We need the sheet for the stator stack of a three-phase outrunner motor, for 600 motors a year. The stack may be 25 mm high.

Measured from the motor's axis, the sheets are bonded on a round carrier of 48.96 mm radius. A 5 mm key pin stands on the 49 mm radius, half in the carrier and half in the stack. Outside the stack turn 42 magnets, each 9.2 mm wide and 1.8 mm thick, with their inner faces at 69.4 mm. Their material has a remanence of 1.32 T.

Top speed is 2,750 rpm and peak torque 39 N m. Coils are wound onto the finished stack, which gets a 0.25 mm insulating coat first.

At 42,600 sheets a year a compound die pays, and one stroke makes slots, bore, notch and rim. The material is M270-35A, 0.35 mm thick; 71 sheets make 24.85 mm. At 21 x 2,750 / 60 = 960 Hz a thinner sheet would lose less, so iron loss needs measuring.

The outside radius is 69 mm, for a 0.4 mm air gap. The gap field is about 1.32 x 1.8 / (1.8 + 1.05 x 0.4) = 1.07 T. I take 36 teeth, which divide by three phases and come close to the 42 poles. Each tooth is 6 mm wide, half the slot pitch, and carries about 1.07 x 9.2 / 6 = 1.64 T, short of hard saturation. The 4 mm yoke takes half a tooth's flux, about 1.2 T.

The key's notch lies under a tooth, where the iron is deepest. The tooth tips are 1.2 mm thick and leave 2.4 mm mouths in the bare sheet. The coat takes 0.25 mm a side, so the wire must pass 1.9 mm.

CAD program (CadQuery, mm):

```python
"""Stator lamination."""

import math
import cadquery as cq

RIB_ANGLES = (60, 120, 240, 300)
STATOR_R, STATOR_BORE_R, YOKE_R, SHOE_R, TEETH, TOOTH_W, SLOT_MOUTH = 69, 49, 53, 67.8, 36, 6, 2.4  # a tooth is half the slot pitch wide
SHEET = 0.35
KEY_D = 5
KEY_ANGLE = RIB_ANGLES[0]
COIL_R = (53.4, 67.2)
GLUE = 0.03


def polar(radius, angle):
    return radius * math.cos(math.radians(angle)), radius * math.sin(math.radians(angle))


def stator_slot():
    """The room between two teeth, about +X."""
    yoke_angle, shoe_angle = (
        180 / TEETH - math.degrees(math.asin(TOOTH_W / 2 / radius)) for radius in (YOKE_R, SHOE_R)
    )
    return (
        cq.Workplane("XY")
        .moveTo(*polar(YOKE_R, -yoke_angle))
        .threePointArc((YOKE_R, 0), polar(YOKE_R, yoke_angle))
        .lineTo(*polar(SHOE_R, shoe_angle))
        .threePointArc((SHOE_R, 0), polar(SHOE_R, -shoe_angle))
        .close()
        .extrude(SHEET)
        .edges("|Z")
        .fillet(0.5)
        .moveTo(STATOR_R, 0)
        .rect(2 * (STATOR_R - COIL_R[1]), SLOT_MOUTH)
        .extrude(SHEET)
    )


slot = stator_slot().val()
slots = (
    cq.Workplane("XY")
    .polarArray(0, 180 / TEETH, 360, TEETH)
    .eachpoint(lambda loc: slot.moved(loc))
)

lamination = (
    cq.Workplane("XY")
    .circle(STATOR_R)
    .circle(STATOR_BORE_R)
    .extrude(SHEET)
    .cut(slots)
    .moveTo(*polar(STATOR_BORE_R, KEY_ANGLE))
    .circle(KEY_D / 2 + GLUE)
    .cutThruAll()
)

result = lamination
```
